The nose of a pipe welding head sits at the end of a long arm. Please choose that arm.

Measure along it from the wire. The arm is welded into a 12 mm steel plate whose front face is at 572 mm. Two clamps, each 30 mm wide, hold the nose at 38 and 143 mm, with insulating bushes between clamp and arm. Hoses and cables are strapped to it between clamps and plate. Arm, nose and payload weigh 13 kg; take all of it at the wire, where the arm may sag no more than 2 mm.

The nose is live. Its flat side runs 22 mm from the arm's axis, and we want at least 4 mm of air there. The front end stays open and is within reach of hands; it may stand up to 100 mm beyond the wire. Hot pipe and flux dust surround it. Fifty heads are built each year.

The live nose limits the arm's thickness: 22 mm to its side, less 4 mm of air, allows 36 mm across. Standard 1 inch pipe, 33.7 mm, leaves 5.1 mm. The next size, 42.4 mm, would leave 0.8 mm.

With a 4 mm wall the sag is 128 N × 572³ / (3 × 210,000 × 41,900) = 0.9 mm, and the stress at the plate is 128 × 572 / 2,490 = 29 MPa. Stiffness and welding both speak for steel; aluminium of the same size would sag three times as much, 2.7 mm, and miss the limit.

I take cold-drawn pipe, because its diameter is close enough for the clamps' bushes to slip on without turning the whole length. It is sawn to 652 mm: 8 mm goes into the plate, and 72 mm stands out beyond the wire. Left square, the sawn edges of the open end could cut the hands that meet them, so they are broken on the lathe by 0.5 mm × 45°, inside and outside. The other end gets the same, which helps it into the plate. Paint protects it after welding.

CAD program (OpenSCAD, mm):

```openscad
// Arm tube. It runs along Z from its open front end at z = 0; the wire is at z = 72 and the plate's front face at z = 644.

$fn = 96;

LEAD_IN = 0.5;
ARM_TIP_Y = -72;
CROSS_Y = 613;
CARRIAGE_FRONT = -29;
ARM_D = 33.7;
ARM_WALL = 4;
ARM_PLATE_T = 12;
ARM_PLATE_Y = CROSS_Y + CARRIAGE_FRONT - ARM_PLATE_T;
ARM_L = ARM_PLATE_Y + 8 - ARM_TIP_Y;


// A ring from z = 0, with a lead-in on each edge.
module make_ring(inner, outer, height, lead = 0) {
    ri = inner / 2;
    ro = outer / 2;
    rotate_extrude()
        polygon([
            [ro - lead, 0], [ro, lead],
            [ro, height - lead], [ro - lead, height],
            [ri + lead, height], [ri, height - lead],
            [ri, lead], [ri + lead, 0]
        ]);
}


make_ring(ARM_D - 2 * ARM_WALL, ARM_D, ARM_L, LEAD_IN);  // hands meet the open end's edges
```
